A robot's 15 mm thick track sprocket is held by friction against a 104 mm hub flange behind it, and we need the piece that presses on its outer face and keeps soil off the shaft's end, 40 a year. From that face, the hub's 60 mm nose stands out by 12 mm, and six M10 bolts of class 10.9 on an 84 mm circle pass through the sprocket into the hub; the joint sees peaks of 350 N m in both directions. The track's guide horns sweep round at 68 mm from the axis, so everything must stay inside that radius.

Friction works only if all the bolt force goes into the sprocket. The clamp is a disc with a blind recess, 60.3 mm wide and 12.5 mm deep, that clears the hub's nose by 0.5 mm at the bottom. If it touched the nose first, the sprocket would be loose.

The disc is 108 mm across and 16 mm thick. That supports the bolt heads fully and stays 14 mm inside the horns. Six bolts tightened to about 43 kN each, with a friction of 0.11 at 42 mm radius, hold 1,190 N m, 3.4 times the peak. The 3.5 mm left in front of the nose is a whole floor, which covers the shaft's end. An open hole through its middle, even one of 9 mm, would let soil in, and nothing needs one there. It is turned from a sawn C45 blank, with the six 11 mm holes drilled in a jig, and zinc-plated.

The part in CadQuery (millimetres):

```python
"""Sprocket clamp. It presses the sprocket on the hub's flange, and covers the shaft's end."""

import cadquery as cq

SPROCKET_PCD = 84
SPROCKET_BOLTS = 6
HUB_PILOT = 60
HUB_NOSE = 12
CLAMP_D, CLAMP_T = 108, 16
CLEAR = {3: 3.4, 4: 4.5, 5: 5.5, 6: 6.6, 8: 9, 10: 11, 12: 13.5}

clamp = (
    cq.Workplane("XY")
    .circle(CLAMP_D / 2)
    .extrude(CLAMP_T)
    .edges("%CIRCLE")
    .chamfer(1)
)

# Recess for the hub's nose, with a lead-in
clamp = (
    clamp.faces("<Z")
    .workplane(origin=(0, 0, 0))
    .hole(HUB_PILOT + 0.3, HUB_NOSE + 0.5)
    .faces("<Z")
    .edges(cq.selectors.RadiusNthSelector(0))
    .chamfer(0.5)
)

# Sprocket bolts
clamp = (
    clamp.faces(">Z")
    .workplane(origin=(0, 0, CLAMP_T))
    .polarArray(SPROCKET_PCD / 2, 0, 360, SPROCKET_BOLTS)
    .hole(CLEAR[10])
)

result = clamp
```
